- Joins two customers' neutrals to the supply neutral in an outdoor meter box, and bonds them to the steel back.
- Lies flat on the back. Datum: middle of the bar, x across, y up.
- Back: M6 studs at x = -53 and +48, y = 0.
- Supply riser: lands on the front at x = -30 with an 11 mm hole for M10.
- Customer lugs, of aluminium: centred at x = ±82. Each has two 6.6 mm holes 15 mm apart, at (±76.7, +5.3) and (±87.3, -5.3), so that cables leave down and outward at 45°.
- Earth lug: sits on the stud at x = +48. Its heel, 12.7 mm below the stud's axis, hooks 3 mm behind the bar's front face.
- Room: 305 mm across, centred.
- Loads: 200 A continuous; 23 N m from tightening a cable screw.
- Damp air, -30 to 60 °C.
- 20,000 a year.

The bar must carry 200 A and hold two lugs against 23 N m while lying flat on steel. It is copper, punched and cropped from 25 x 4 mm bar, 218 mm long, then tinned because aluminium lugs sit on it in damp air.

- **Section:** 200 / (25 x 4) = 2 A/mm², and 200 / (18.4 x 4) = 2.7 A/mm² beside a 6.6 mm hole. The 4 mm thickness also keeps the earth lug's 3 mm heel off the back.
- **Lug holes:** bolt heads behind the bar would hold it off the back. The four 6 mm holes and the 10 mm hole therefore take clinch studs with flush heads, pressed in from behind.
- **Torque:** the paired studs share it as 23 / 0.015 = 1.5 kN each, or 1,530 / (6 x 4) = 64 MPa on the hole's wall.
- **Fixing:** two 6.6 mm holes, 101 mm apart, fit the studs in the back and stop the bar turning.
- **Edge:** the lower edge lies 12.5 mm from the stud's axis, 0.2 mm inside the earth lug's heel.

The model, in build123d:

```python
"""Neutral crossbar."""

from build123d import *

M6_HOLE = 6.6
BAR_W = 25
NEUTRAL_T = 4
LUG_X = 30  # from a lay-in lug's bolt to its cable
RISER_X = -LUG_X
CROSS_L = 218
BOND_XS = (-53, 48)
NEUTRAL_X = 82
NEUTRAL_PITCH = 15
STUD_D = 10
LUG_ANGLE = 45
NEUTRAL_SEATS = [Pos(side * NEUTRAL_X, 0) * Rot(0, 0, 90 - side * LUG_ANGLE) for side in (-1, 1)]  # on the crossbar
NEUTRAL_STUDS = [(seat * Pos(0, s * NEUTRAL_PITCH / 2)).position for seat in NEUTRAL_SEATS for s in (-1, 1)]
CROSS_HOLES = [(RISER_X, 0, STUD_D), *[(x, 0, M6_HOLE) for x in BOND_XS], *[(p.X, p.Y, 6) for p in NEUTRAL_STUDS]]

with BuildPart() as bar:
    with BuildSketch():
        Rectangle(CROSS_L, BAR_W)
        for x, y, d in CROSS_HOLES:
            with Locations((x, y)):
                Circle(d / 2, mode=Mode.SUBTRACT)
    extrude(amount=NEUTRAL_T)

result = bar.part
```
